A small three-phase generator at the back of a servo motor reports speed. Design the sheet for its stator stack.

- Inside it turns a six-pole magnet ring, 38.6 mm in diameter and 10 mm long, at up to 4000 rpm.
- The stack is 8 mm long and drops into an 84 mm bore.
- Four M3 studs hold it, on a 76 mm circle at 45° to the vertical.
- Each phase must give 40 V at 4000 rpm, with a flat top to the voltage, since ripple reads as a speed error.
- The coils, of 0.2 mm wire, are wound directly on the stack's teeth, over an insulating coating.

Flux reverses at 200 Hz. Yearly need is 80,000 sheets.

Three phases on six poles work with nine teeth, three to a phase, and each tooth takes one simple coil. The flat top depends on iron that doesn't saturate, so the teeth are 9 mm wide and parallel-sided, which also suits winding in even layers.

The bore is 40 mm and leaves 0.7 mm of air round the magnet. Slot mouths are 2.4 mm: room for 0.2 mm wire, with broad tooth tips left to collect flux. Behind the slots the yoke is at least 8.4 mm deep, not counting the 3.4 mm stud holes, which lie in its outer part, clear of the slots. The outside is 83.8 mm, for an easy fit in the 84 mm bore.

At 200 Hz, 0.5 mm M400-50A keeps eddy losses low, and sixteen sheets make the 8 mm. 80,000 a year pays for a progressive die: slots first, then holes and bore, then the blank.

The part in CadQuery (millimetres):

```python
"""Tacho lamination."""

import math
import cadquery as cq

CLEAR = {2: 2.4, 2.5: 2.9, 3: 3.4, 4: 4.5, 5: 5.5}
SHEET = 0.5
SLOT_MOUTH = 2.4
TACHO_D = 84
TACHO_BORE = 40
TACHO_PCD = 76
TACHO_TEETH, TOOTH_W, TOOTH_TIP, TOOTH_ROOT = 9, 9, 21.5, 31.5  # the teeth stay unsaturated, for a flat top to the voltage
TACHO_PLAY = 0.2


def tacho_slot():
    """The slot between the teeth at minus and plus half a pitch."""
    half = math.radians(180 / TACHO_TEETH)
    tip, root = (
        (
            r * math.cos(half) + TOOTH_W / 2 * math.sin(half),
            r * math.sin(half) - TOOTH_W / 2 * math.cos(half),
        )
        for r in (TOOTH_TIP, TOOTH_ROOT)
    )
    side = [(TACHO_BORE / 2 - 1, SLOT_MOUTH / 2), (tip[0], SLOT_MOUTH / 2), tip, root]
    points = [(x, -y) for x, y in side] + [(TOOTH_ROOT / math.cos(half), 0)] + side[::-1]
    return cq.Workplane("XY").polyline(points).close().extrude(SHEET)


slot = tacho_slot().val()

sheet = (
    cq.Workplane("XY")
    .circle((TACHO_D - TACHO_PLAY) / 2)
    .circle(TACHO_BORE / 2)
    .extrude(SHEET)
)
slots = (
    cq.Workplane("XY")
    .polarArray(0, 90 + 180 / TACHO_TEETH, 360, TACHO_TEETH)
    .eachpoint(lambda loc: slot.moved(loc))
)
for cutter in slots.vals():
    sheet = sheet.cut(cq.Workplane(obj=cutter))

holes = (
    cq.Workplane("XY")
    .polarArray(TACHO_PCD / 2, 45, 360, 4)
    .circle(CLEAR[3] / 2)
    .extrude(SHEET)
)

result = sheet.cut(holes)
```
